Under the steel sheet of a centrifuge's lid, this part forms the ceiling of the rotor chamber. It closes the chamber against a rubber seal and leads warm air out.

Datum: rotor axis, z = 0 on the sheet's underside, lid shut.
- Sheet: flat, with four M4 threads at radius 100 mm, at 0°, 90°, 180° and 270°.
- Seal: a soft ring on the deck, radius 164 to 179 mm, its free top at z = 0. It needs 2.5 mm of squeeze.
- Air in: through the centre, 37 mm opening.
- Air out: from the chamber's outer edge to holes in the sheet that span radius 136 to 158 mm, between 23° and 77°. The way there must be closed off from the air coming in.
- Room: rotor and tubes stay below z = -35 mm.
- Spray from leaking tubes; wiped with water, detergent and 70% ethanol. It should be flame-retardant.
- Yearly quantity: 2,000.

One moulding in flame-retardant PC-ABS serves as ceiling, seal face and air channel, with an even 2.5 mm wall throughout.

The wall thickness also sets the seal. The brim lies flat against the steel sheet and reaches radius 179 mm, so its underside squeezes the seal by 2.5 mm. The sheet behind it takes the force, and the plastic does not bend.

Just inside the seal the wall dips into a hollow V-shaped ring, about 22 mm deep. It stays about 2 mm clear of the unsqueezed seal and well above the tubes. The sheet closes the ring's top, which makes it a duct separate from the centre opening. Its depth also stiffens a thin disc 358 mm across.

Air enters the ring through four windows in its outer flank, each 15° or about 41 mm wide. The flank slopes, so the two mould halves can meet across each window and no sliding cores are needed. Four 4.6 mm holes take the M4 screws. The centre opening's lower edge is rounded to 1.5 mm.

The model, in build123d:

```python
"""Lid disc. Hangs under the lid's steel sheet (z = 0); its ring dips into the chamber and its brim meets the seal. The rotor's air leaves through the hollow ring."""

from math import cos, radians, sin
from build123d import *

AXIS_Y = 13
DISC_R, DISC_T, RING_R, RING_H, EYE_D = 179, 2.5, (132, 154, 163), 22, 37
DISC_SCREWS = [Pos(0, AXIS_Y) * Rot(0, 0, a) * Pos(100, 0) for a in range(0, 360, 90)]
RING_WINDOWS, RING_WINDOW = range(24, 79, 18), (155.5, 15, 7)  # inner radius, degrees wide, depth of the top edge


def polar(r, angle):
    return Vector(r * cos(radians(angle)), r * sin(radians(angle)))


def walled(line, t):
    """A wall of revolution, t thick to the left of a line in (r, z)."""
    with BuildPart() as wall:
        with BuildSketch(Plane.XZ):
            with BuildLine():
                add(line)
                offset(amount=t, side=Side.LEFT)
            make_face()
        revolve()
    return wall.part


def holes(plane, points, d, depth=6):
    with Locations(plane), Locations(*points):
        Cylinder(d / 2, 2 * depth, mode=Mode.SUBTRACT)


def disc_line():
    inner, crest, outer = RING_R
    with BuildLine() as back:
        FilletPolyline((DISC_R, 0), (outer - 2, 0), (crest, -RING_H - 1), (inner + 1, 0), (EYE_D / 2, 0), radius=[4, 4, 4])
    return back.line


r, wide, sill = RING_WINDOW
with BuildPart() as disc:
    add(walled(disc_line(), DISC_T))
    fillet(disc.edges().filter_by(GeomType.CIRCLE).filter_by(lambda e: 10 < e.radius < EYE_D).sort_by(Axis.Z)[0], 1.5)
    holes(Plane.XY.shift_origin((0, -AXIS_Y, 0)), DISC_SCREWS, 4.6)
    for a in RING_WINDOWS:
        with BuildSketch(Plane.XY.offset(-RING_H - 1)):
            Polygon((0, 0), polar(DISC_R, a - wide / 2), polar(DISC_R, a + wide / 2), align=None)
            Circle(r - 1, mode=Mode.SUBTRACT)
        extrude(amount=RING_H + 1 - sill, taper=3, mode=Mode.SUBTRACT)

result = disc.part
```
